- Job: carries the load of a leg brace from two struts, one each side of the ankle, to the ground under the heel.
- Datum: floor level, middle of the heel.
- Struts: each ends in a ball 45 mm to the side and 184 mm up. It pushes down with 245 N, along a line that runs inward by 3.3° on its way down.
- Under each ball stands a vertical mild-steel block, 10 mm round, with its foot 143 mm up. The block may be slotted up to 10 mm deep.
- Below: a rubber tread, 50 mm wide across the foot, with 2 mm of rubber under this part. The ground may press at one point under mid-heel.
- The padded foot rests on top, no more than 8 mm above the floor.
- Padded ankle: needs 88 mm clear between the sides at 62 mm up, and 78 mm at 145 mm up.
- Sweat, rain, grit.
- 2,000 a year.

The heel may stand only 8 mm up and the tread takes 2 mm, so the part under the foot has to be thin and wide. I use one 15 × 5 mm flat bar of S355, bent to a U, with its top 7 mm above the floor.

The worst case is a stone under mid-heel. The strut's line meets the bar's level 34.7 mm from the middle: 245 N × 34.7 mm = 8.5 N m. Over a section modulus of 62.5 mm³ that is 136 MPa, well under 355.

The sides lean out to 50 mm at 62 mm up, which leaves 95 mm for the ankle bones, and come back to 45 mm under the balls. The two lower bends have a 9.5 mm inside radius, almost twice the thickness, so the bar bends cold.

Between 126 and 138 mm up the bar is milled from 15 to 10 mm wide, to match the blocks. Its tips run 10 mm into their slots and are welded there. Paint follows the welding.

The part in CadQuery (millimetres):

```python
"""Stirrup. One U under the heel; y is up. A side buckles at 3.5 times its share of the rated load."""

import cadquery as cq

SIDES = (-1, 1)
LOWER_BALL = (45, 184)
HEX_AT = 7.5
HEX_H = 3.5
STUD_SEAT = HEX_AT + HEX_H
BLOCK_D, BLOCK_L, BLOCK_SLOT = 10, 30, (5.2, 10)
BLOCK_TOP = LOWER_BALL[1] - STUD_SEAT
BAR_T, BAR_BEND_R = 5, 9.5
BAR_W, BAR_TAPER_Z = 15, (126, 138)  # between these heights it narrows to the stud blocks
TREAD_FLOOR = 2
SOLE_Z = TREAD_FLOOR + BAR_T
BAR_TOP = BLOCK_TOP - BLOCK_L + BLOCK_SLOT[1]
LOOP_TOP = BAR_TOP + 2 * BAR_BEND_R  # the bar is bent as a closed loop, then cut off at BAR_TOP
BAR_PATH = [(42, SOLE_Z - BAR_T / 2), (50, 62), (LOWER_BALL[0], 125), (LOWER_BALL[0], LOOP_TOP)]  # out from the middle, up from the floor

loop = cq.Wire.makePolygon([cq.Vector(side * x, y, 0) for side in SIDES for x, y in BAR_PATH[::side]], close=True)
loop = loop.fillet2D(BAR_BEND_R + BAR_T / 2, loop.Vertices())

heights, widths = (0, *BAR_TAPER_Z, BAR_TOP), (BAR_W, BAR_W, BLOCK_D, BLOCK_D)
profile = (
    cq.Workplane("YZ")
    .polyline([(y, side * width / 2) for side in SIDES for y, width in list(zip(heights, widths))[::-side]])
    .close()
    .extrude(100, both=True)
)

bar = (
    cq.Workplane("XY")
    .newObject([*loop.offset2D(BAR_T / 2), *loop.offset2D(-BAR_T / 2)])
    .toPending()
    .extrude(BAR_W, both=True)
    .intersect(profile)
)

result = bar
```
